This is the tray round the sample chip of a benchtop analyser. It locates the chip and keeps spilt buffer from the switches and optics below. 1,000 a year.

Datum: x from the middle, y from the product's front, z from the mounting plate's top (mm).
- Plate: M3 threads at (±59, 25) and (±59, 115); 4 mm dowels, 5 high, at (−16, 64) and (59, 64).
- Chip: 46 x 48, centred at (21.5, 57.5), right rear corner cut by 6. Its floor is a heater plate at z 10. A foam ring, 3 wide and 2 thick, inside edge (−3, 32) to (46, 88), seals the two and needs a third of squeeze.
- Two 3 mm switch pins swing in from the front at (−17, 20.5) and (36, 20.5).
- Lid pads land at (±61, 38), z 9, with up to 150 N. A 12 x 6 magnet sits below each, top at z 7.8.
- A chip stop turns on a 5 mm spigot at (27, 96), z 13. It swings aside by 60° for the longer cell chip, which needs room 32 wide and 5 further back than the chip above.
- Cover opening: 143.6 wide, from y 11.2.

The tray needs thin walls, a rim and many small locating features in one piece, near high voltage. I mould it in black, flame-rated PBT with 30% glass, mostly 2.5 mm thick.

The tray's floor lies at z 9 and its rim at 13.5. Round the chip a seat rises to z 13. Apart from a recess at the rear, the pocket follows the chip's outline with 0.15 mm of play, cut corner included, so a chip fits one way only. The seat's underside lies at 10.5; a groove 0.8 deep leaves the foam 1.3 mm, a third less than its 2 mm.

Each switch pin gets a slot of 6.6 x 4.6 mm, long in the direction of its swing and too narrow for a finger. A collar as high as the rim surrounds it, so the tray must overflow before liquid runs through a slot.

The four screw holes have no such collar. They open in the floor at z 9, where a spill collects, and a bare screw head doesn't seal them: buffer would creep down to the plate. So I put an M3 sealing washer, a steel ring with a rubber lip, under each head. The floor is flat for 5 mm round each hole's middle, enough for the washer to seat all round. Tray and washer take 9 + 1 = 10 mm, so an M3 x 16 screw has 6 mm left for the plate's thread.

One dowel enters a round hole and the other a slot, so moulding shrinkage can't bind them. Cups under the pad spots hold the magnets.

The model, in build123d:

```python
"""Deck. Here z counts from the bench: the mounting plate's top, z 0 in the brief, lies at CARRIER_TOP."""

import math
from functools import cache
from build123d import *

WALL = 2.5
DRAFT = 0.6
DECK_SIDE, DECK_FRONT, DECK_REAR, DECK_R = 71.5, 11.5, 128, 10
DECK_Z, RIM_Z, DECK_SLOPE = 243, 247.5, 5
DECK_SCREWS = [(x, y) for x in (-59, 59) for y in (25, 115)]  # a sealing washer under each head keeps spills out of its hole
DECK_DOWELS = [(-16, 64), (59, 64)]  # one in a hole of the deck and one in a slot
SEAT, SEAT_Z = (-11, 54, 25, 112), 247
CHIP_X, CHIP_Y, CHIP_SIZE = 21.5, 57.5, (46, 48)
CHIP_KEY, CHIP_PLAY = 6, 0.15  # its cut corner lets the chip into the pocket one way only
POCKET_SEAL = (-3, 46, 32, 88)
POCKET_SEAL_W = 3
POCKET_GROOVE = 0.8
SELECTOR_AT = (27, 96)
SELECTOR_TURN = 60
INTERLOCK_Y = 20.5
LID_PIN = (-17, INTERLOCK_Y)  # a screw with a lock nut, set to its switch's travel
CART_FINGER = (36, INTERLOCK_Y)  # a pin on the lid's removable cartridge; without it the second switch keeps high voltage and laser off
INTERLOCKS, INTERLOCK_SLOT = [LID_PIN, CART_FINGER], (6.6, 4.6)
LID_PADS = [(-61, 38), (61, 38)]
DECK_MAGNET, DECK_MAGNET_TOP = (12, 6), 241.8  # one under each pad, facing the unlike pole of a magnet in that pad
CARRIER_TOP = 234
LOW = (Align.CENTER, Align.CENTER, Align.MIN)
CUT, TRIM = Mode.SUBTRACT, Mode.INTERSECT


def tan(degrees):
    return math.tan(math.radians(degrees))


def rect(x0, x1, y0, y1, radius=0, mode=Mode.ADD):
    with Locations(((x0 + x1) / 2, (y0 + y1) / 2)):
        if radius:
            RectangleRounded(abs(x1 - x0), abs(y1 - y0), radius, mode=mode)
        else:
            Rectangle(abs(x1 - x0), abs(y1 - y0), mode=mode)


def pad(x0, x1, y0, y1, start, end, draft=DRAFT, radius=0, plane=Plane.XY, mode=Mode.ADD):
    """A drafted rectangle that narrows from start to end."""
    with BuildSketch(plane.offset(start), mode=Mode.PRIVATE) as outline:
        rect(x0, x1, y0, y1, radius)
    extrude(outline.sketch, amount=end - start, taper=draft, mode=mode)


def pegs(spots, d, start, end, draft=0, plane=Plane.XY, mode=Mode.ADD):
    """Round bosses or holes, d across at start, that narrow toward end."""
    tip = d / 2 - abs(end - start) * tan(draft)
    way = plane.z_dir * math.copysign(1, end - start)
    with Locations(*[Plane(plane.from_local_coords((*spot, start)), plane.x_dir, way).location for spot in spots]):
        if draft:
            Cone(d / 2, tip, abs(end - start), align=LOW, mode=mode)
        else:
            Cylinder(d / 2, abs(end - start), align=LOW, mode=mode)


@cache
def deck_form(drop):
    """All that lies under the deck's top face, or under its underside."""
    grow = drop * 0.4
    with BuildPart() as form:
        pad(-DECK_SIDE, DECK_SIDE, DECK_FRONT, DECK_REAR, CARRIER_TOP, RIM_Z - drop, 0, DECK_R)
        with BuildSketch(Plane.XY.offset(RIM_Z - drop)):
            rect(WALL - DECK_SIDE - grow, DECK_SIDE - WALL + grow, DECK_FRONT + WALL - grow, DECK_REAR - WALL + grow, DECK_R - WALL + grow)
        extrude(amount=DECK_Z - RIM_Z, taper=math.degrees(math.atan(DECK_SLOPE / (RIM_Z - DECK_Z))), mode=CUT)
        x0, x1, y0, y1 = SEAT
        pad(x0 + drop, x1 - drop, y0 + drop, y1 - drop, DECK_Z - drop, SEAT_Z - drop, 3, 4 - drop)
        if not drop:
            for x, _ in INTERLOCKS:  # collars as high as the rim keep spills from the switches
                pad(x - 4.5, x + 4.5, DECK_FRONT + 1, y0 + 2, DECK_Z, RIM_Z, 3, 2)
    return form.part


def chip_outline(grow):
    x, y = CHIP_SIZE[0] / 2, CHIP_SIZE[1] / 2
    with BuildSketch(mode=Mode.PRIVATE) as outline:
        Polygon((-x, -y), (x, -y), (x, y - CHIP_KEY), (x - CHIP_KEY, y), (-x, y), align=None)
        fillet(outline.vertices(), 1.5)
        if grow:
            offset(amount=grow)
    return outline.sketch


def dowel_outline(d):
    with BuildSketch(mode=Mode.PRIVATE) as outline:
        with Locations(DECK_DOWELS[0]):
            Circle(d / 2)
        with Locations(DECK_DOWELS[1]):
            SlotOverall(d + 1, d)
    return outline.sketch


def turned(spot, degrees, about=(0, 0)):
    x, y, _ = Vector(*spot).rotate(Axis.Z, degrees)
    return about[0] + x, about[1] + y


def pocket_seal_outline(grow):
    x0, x1, y0, y1 = POCKET_SEAL
    with BuildSketch(mode=Mode.PRIVATE) as outline:
        for out, mode in ((POCKET_SEAL_W + grow, Mode.ADD), (-grow, CUT)):
            rect(x0 - out, x1 + out, y0 - out, y1 + out, 2 + out, mode)
    return outline.sketch


magnet_foot = DECK_MAGNET_TOP - DECK_MAGNET[1] - 0.3
with BuildPart() as cups:  # of the magnets
    pegs(LID_PADS, DECK_MAGNET[0] + 3.4, RIM_Z, magnet_foot, 1)
    add(deck_form(1), mode=TRIM)
with BuildPart() as deck:
    add(deck_form(0))
    add(deck_form(WALL), mode=CUT)
    add(cups.part)
    pegs(LID_PADS, DECK_MAGNET[0] + 0.25, magnet_foot, DECK_MAGNET_TOP, 0.5, mode=CUT)
    with BuildSketch(Plane.XY.offset(SEAT_Z - WALL)):  # groove of the pocket's gasket
        add(pocket_seal_outline(0.2))
    extrude(amount=POCKET_GROOVE, mode=CUT)
    pegs(DECK_SCREWS, 7.4, DECK_Z - 1, CARRIER_TOP, 1)
    pegs(DECK_SCREWS, 3.6, CARRIER_TOP, DECK_Z, 0.5, mode=CUT)
    with BuildSketch(Plane.XY.offset(DECK_Z - 1)):
        add(dowel_outline(7.4))
    extrude(amount=CARRIER_TOP + 0.5 - (DECK_Z - 1), taper=1)
    with BuildSketch(Plane.XY.offset(CARRIER_TOP + 0.5)):
        add(dowel_outline(4.15))
    extrude(amount=5.5, taper=0.5, mode=CUT)
    with BuildSketch(Plane.XY.offset(SEAT_Z)):
        with Locations((CHIP_X, CHIP_Y)):
            add(chip_outline(CHIP_PLAY))
        rect(CHIP_X - 16, CHIP_X + 16, CHIP_Y, CHIP_Y + CHIP_SIZE[1] / 2 + 5, 1)  # room for the longer cell chip
    extrude(amount=-WALL, mode=CUT)
    with BuildSketch(Plane.XY.offset(RIM_Z)):  # too narrow for a finger; pin and finger swing in from the front
        with Locations(*[(x, y - 1) for x, y in INTERLOCKS]):
            SlotOverall(*INTERLOCK_SLOT, rotation=90)
    extrude(amount=DECK_Z - WALL - RIM_Z, taper=-DRAFT, mode=CUT)
    pegs([SELECTOR_AT], 5.3, SEAT_Z, SEAT_Z - 3, mode=CUT)
    pegs([turned((4.25, 8), 0, SELECTOR_AT), turned((-4.25, 8), SELECTOR_TURN, SELECTOR_AT)], 2.5, SEAT_Z, SEAT_Z + 2, 1)

result = deck.part
```
